Design the fixed base of a floor-mounted welding robot; 300 a year. Datum: middle of its underside, z up, x forward.

- Pedestal: four M16 on a 240 mm square; 10 mm pins at (120, −70) and (−120, 100)
- Slewing reducer: output face at z = 153, pilot 140 × 5; nine M12 on a 100 mm circle, at 0°, 120° and 240° and 28° either side of each; 10 mm pin at radius 50, 60°; grease leaves at (−50, 0)
- Cable trough round the reducer's support: radius 77.5 to 124.5, z = 14 to 165
- Turning part above: starts at z = 182
- Connector plate: 142 × 204 mm, at x = −225, centred at z = 79
- Cable clamp behind that plate: 58 mm high, 99 mm wide, seated at x = −138, centred at y = −25, z = 55; four M5, 32 mm apart in height and 83 mm across; the cables pass through its middle, 42 mm high and 62 mm wide
- Battery box: 82 × 100 mm, at y = −142, centred at x = −52, z = 102
- Stop post: 16 mm, at (−152, 0)

The reducer brings up to 1,960 Nm, turning or tilting. An overrun puts 26 kN on the post. Workshop air, fume and dust.

A column inside a ring channel answers most of this: the column carries the reducer, and the trough lies round it.

The base doesn't move, so weight costs little and stiffness counts. I choose cast iron, sand cast in printed sand, because channel, hollow column and connector box would need many core boxes.

The column is 152 mm outside and 128 mm inside. At 1,960 Nm its nominal bending stress stays below 15 MPa, even with the 22 mm hole for the grease tube. The M12 screws come from below through a 22 mm web. At about 60 kN each they hold 9 × 60 × 0.15 × 0.05 = 4 kNm by friction, twice the reducer's peak.

The outer wall is 9 mm thick, with a thicker rim at the top. A lug at the rear holds the stop post 35 mm deep. The foot is 296 mm square and 22 mm thick. Machined faces carry 3 mm of stock.

CAD program (CadQuery, mm):

```python
"""Base."""

from math import cos, radians, sin
import cadquery as cq

PITCH = {2: 0.4, 3: 0.5, 4: 0.7, 5: 0.8, 6: 1, 8: 1.25, 10: 1.5, 12: 1.75, 16: 2}
TAP_DRILL = {3: 2.5, 4: 3.3, 5: 4.2, 6: 5, 8: 6.8, 10: 8.5, 12: 10.2, 16: 14}
CLEARANCE = {2: 2.4, 3: 3.4, 4: 4.5, 5: 5.5, 6: 6.6, 8: 9, 10: 11, 12: 13.5, 16: 17.5}
COUNTERBORE = {2: 4.4, 3: 6.5, 4: 8, 5: 10, 6: 11, 8: 15, 10: 18, 12: 20, 16: 33}
STOCK = 3  # on cast faces that are machined
LEAD = 0.5  # lead-in chamfer
FINE = 1  # the pitch of the M10x1 thread
ZERO_MARK = (3, 1)  # a drilled dot on each side of a joint; the two face each other at its zero


def level(z):
    """The horizontal plane at height z."""
    return cq.Plane.XY(origin=(0, 0, z))


def facing_x(x, y, z):
    """A plane that faces -x: its x up, its y across."""
    return cq.Plane((x, y, z), (0, 0, 1), (-1, 0, 0))


def polar(r, angle):
    return r * cos(radians(angle)), r * sin(radians(angle))


def drill(part, plane, points, d, depth):
    """Holes down from a plane; a negative depth goes up."""
    return part.cut(cq.Workplane(plane).pushPoints(points).circle(d / 2).extrude(-depth))


def tap(part, plane, points, size, depth):
    """A blind thread, plain at its major diameter, with three pitches of drilled hole below it."""
    part = drill(part, plane, points, size, depth)
    return drill(part, plane, points, TAP_DRILL[size], depth + 3 * PITCH[size])


def outline(points):
    """A face from its corners; a third number is the radius of that corner."""
    corners = [p[:2] for p in points]
    sketch = cq.Sketch().polygon([*corners, corners[0]])
    for p in points:
        if len(p) > 2:
            sketch = sketch.reset().vertices(cq.NearestToPointSelector((p[0], p[1], 0))).fillet(p[2])
    return sketch.reset()


def turn(points):
    """Revolves an outline of (radius, height) about the z axis."""
    return cq.Workplane("XZ").placeSketch(outline(points)).revolve()


def block(x, y, z):
    """A box between limits."""
    size = [b - a for a, b in (x, y, z)]
    return cq.Workplane("XY").box(*size, centered=False).translate((x[0], y[0], z[0]))


RV_80N = dict(output=140, out_circle=100, out_screw=12,
              out_angles=[g + a for g in (0, 120, 240) for a in (-28, 0, 28)],
              outlet=(-50, 0), dowel=polar(50, 60), dowel_d=10)
OUTPUT_PILOT = 5
DOWEL_DEPTH = 12
STOP_PIN = 16
STOP_POST_IN = 35

FOOT, FOOT_H, FOOT_R, FOOT_SQUARE, FOOT_SEAT = 296, 22, 24, 240, 20
FOOT_BOLTS = [(x, y) for x in (-FOOT_SQUARE / 2, FOOT_SQUARE / 2) for y in (-FOOT_SQUARE / 2, FOOT_SQUARE / 2)]
FOOT_DOWELS = [(120, -70), (-120, 100)]
BASE_R, BASE_H, RIM_R, RIM_H, BASE_WALL = 135, 178, 145, 18, 9
COLUMN_R, COLUMN_H, COLUMN_WEB, COLUMN_ROOM = 76, 158, 22, 64
BOX_END, BOX_HALF, BOX_Z, BOX_WALL = -225, 102, (8, 150), 14
J1_Z, J1_STOP_R = COLUMN_H - OUTPUT_PILOT, 152
PANEL = facing_x(BOX_END, 0, sum(BOX_Z) / 2)  # the connector plate: x up, y across
PANEL_SCREWS = [(x, y) for x in (-64, 64) for y in (-93, -31, 31, 93)]
TUBE_HOLE, TUBE_HOLE_D = facing_x(-COLUMN_R - 1, 0, 88), 22  # a tube leads J1's old grease to the connector plate
J1_MARK = (0, -BASE_R - 6)
BATTERY = cq.Plane((-52, -142, 102), (1, 0, 0), (0, -1, 0))  # the battery box: x along the base, y up
BATTERY_BOX = (82, 100)
BATTERY_SCREWS, BATTERY_HOLE, BATTERY_HOLE_D = [(0, -43), (0, 43)], (-27, -33), 14
BOARD_AT = (0, 6)
BOARD_HOLES = [(BOARD_AT[0] + x, BOARD_AT[1] + y) for x in (-29, 29) for y in (-22, 22)]
TROUGH_R = 79
TROUGH_Z = FOOT_H - 8
TROUGH_WALL = 1.5
TROUGH_SCREWS = (60, 114)
GATE, GATE_FRAME, GATE_ROW, GATE_WALL = facing_x(-138, -25, 55), (58, 99), 62, 11  # the clamp at the fixed end: x up, y across; it has the holes of a 10B housing
GATE_SCREWS = [(x, y) for x in (-16, 16) for y in (-41.5, 41.5)]


def base_casting():
    part = (
        cq.Workplane(level(-STOCK))
        .rect(FOOT, FOOT)
        .extrude(FOOT_H + STOCK)
        .edges("|Z")
        .fillet(FOOT_R)
        .faces(">Z")
        .edges()
        .fillet(4)
    )
    wall = [(0, 10), (BASE_R + 8, 10), (BASE_R + 8, FOOT_H), (BASE_R, FOOT_H + 1, 7), (BASE_R, BASE_H - RIM_H - 6, 8), (RIM_R, BASE_H - RIM_H, 4), (RIM_R, BASE_H + STOCK), (0, BASE_H + STOCK)]
    part = part.union(turn(wall))

    # the battery pad, with a fillet where it meets the wall
    pad = (
        cq.Workplane(BATTERY)
        .workplane(offset=STOCK)
        .rect(*BATTERY_BOX)
        .extrude(-60)
        .edges("|Y")
        .fillet(8)
    )
    joint = cq.selectors.BoxSelector((-95, -144, 50), (-9, -80, 154), boundingbox=True)
    part = part.union(pad).edges(joint).fillet(3)

    part = part.union(block((BOX_END - STOCK, -60), (-BOX_HALF, BOX_HALF), BOX_Z).edges("|X").fillet(8))

    top, lug_h = level(BASE_H + STOCK), RIM_H + STOCK + 4
    # the lug of the zero mark
    part = part.union(cq.Workplane(top).center(0, -RIM_R - 1).rect(28, 36).extrude(-lug_h).edges("|Z").fillet(8))
    # the lug of the stop
    part = part.union(block((-J1_STOP_R - 20, -BASE_R + 15), (-20, 20), (BOX_Z[1] - 4, BASE_H + STOCK)).edges("|Z").fillet(12))
    # pads, level with the foot's edges, on which it lies for milling
    pad = cq.Workplane(top).center(FOOT / 2 - 8, 0).rect(16, 28).extrude(-lug_h).edges("|Z").fillet(3)
    part = part.union(pad).union(pad.rotate((0, 0, 0), (0, 0, 1), 90))

    # the ring channel for the harness, the column's hollow and the connector box
    channel = [(COLUMN_R, TROUGH_Z, 3), (BASE_R - BASE_WALL, TROUGH_Z, 3), (BASE_R - BASE_WALL, 200), (0, 200), (0, COLUMN_H + STOCK), (COLUMN_R, COLUMN_H + STOCK)]
    part = part.cut(turn(channel))
    web = J1_Z - COLUMN_WEB - STOCK
    part = part.cut(turn([(0, -9), (COLUMN_ROOM + 2, -9), (COLUMN_ROOM, web, 3), (25, web), (25, 200), (0, 200)]))
    part = drill(part, TUBE_HOLE, [(0, 0)], TUBE_HOLE_D, 18)
    part = part.cut(
        block((BOX_END - 9, -COLUMN_R - 4), (BOX_WALL - BOX_HALF, BOX_HALF - BOX_WALL), (BOX_Z[0] + BOX_WALL + 2, BOX_Z[1] - BOX_WALL))
        .edges("|X")
        .fillet(10)
    )

    # the pads that the trough is screwed to
    inner, outer = COLUMN_R - 1, TROUGH_R - TROUGH_WALL
    for z in TROUGH_SCREWS:
        pad = (
            cq.Workplane("XZ")
            .polyline([(inner, z - 8), (outer, z - 8), (outer, z + 8), (inner, z + 8)])
            .close()
            .revolve(12, (0, 0, 0), (0, 1, 0))
            .rotate((0, 0, 0), (0, 0, 1), 174)
        )
        part = part.union(pad)

    # the notched wall that carries the loom's clamp
    x, y, notch = GATE_FRAME[0] / 2, GATE_FRAME[1] / 2, GATE_ROW / 2 + 2
    wall = [(-x - 6, -y - 18), (x, -y - 18), (x, -notch, 3), (6 - x, -notch, 4), (6 - x, notch, 4), (x, notch, 3), (x, y, 3), (-x - 6, y)]
    return part.union(cq.Workplane(GATE).placeSketch(outline(wall)).extrude(-GATE_WALL))


rv = RV_80N
part = base_casting()

# the machined faces
part = drill(part, level(0), [(0, 0)], 500, STOCK)
part = drill(part, level(BASE_H), [(0, 0)], 500, -STOCK)
part = drill(part, PANEL, [(0, 0)], 500, -STOCK)
part = part.cut(
    cq.Workplane(BATTERY)
    .rect(BATTERY_BOX[0] + 6, BATTERY_BOX[1] + 6)
    .extrude(STOCK)
    .edges("|Y")
    .fillet(8.5)
)
part = drill(part, level(COLUMN_H), [(0, 0)], 2 * COLUMN_R + 2, -STOCK)

# the seat of J1
r = rv["output"] / 2
part = part.cut(turn([(0, COLUMN_H), (r + LEAD, COLUMN_H), (r, COLUMN_H - LEAD), (r, J1_Z), (0, J1_Z)]))
output_bolts = [polar(rv["out_circle"] / 2, a) for a in rv["out_angles"]]
part = drill(part, level(J1_Z), output_bolts, CLEARANCE[rv["out_screw"]], COLUMN_WEB)
part = drill(part, level(J1_Z - COLUMN_WEB), output_bolts, COUNTERBORE[rv["out_screw"]], STOCK + 1)
part = drill(part, level(J1_Z), [rv["dowel"]], rv["dowel_d"], DOWEL_DEPTH)

# the thread of a plug (M10x1), and the drilled way behind it
outlet = level(J1_Z - COLUMN_WEB - STOCK)
part = drill(part, outlet, [rv["outlet"]], 10, -12)
part = drill(part, outlet, [rv["outlet"]], 10 - FINE, -COLUMN_WEB - STOCK)

part = drill(part, level(BASE_H + 1), [J1_MARK], ZERO_MARK[0], ZERO_MARK[1] + 1)
part = drill(part, level(FOOT_SEAT), FOOT_BOLTS, CLEARANCE[16], FOOT_SEAT)
part = drill(part, level(FOOT_SEAT), FOOT_BOLTS, COUNTERBORE[16], -4)
part = drill(part, level(0), FOOT_DOWELS, 10, -12)
part = drill(part, level(BASE_H), [(-J1_STOP_R, 0)], STOP_PIN, STOP_POST_IN)
part = tap(part, PANEL, PANEL_SCREWS, 5, 12)
part = tap(part, BATTERY, BATTERY_SCREWS, 4, 9)
part = tap(part, BATTERY, BOARD_HOLES, 3, 7)
part = drill(part, BATTERY, [BATTERY_HOLE], BATTERY_HOLE_D, 56)
part = drill(part, GATE, GATE_SCREWS, 5, GATE_WALL)
part = drill(part, facing_x(-TROUGH_R, 0, 0), [(z, 0) for z in TROUGH_SCREWS], 4, TROUGH_R - COLUMN_ROOM)

result = part
```
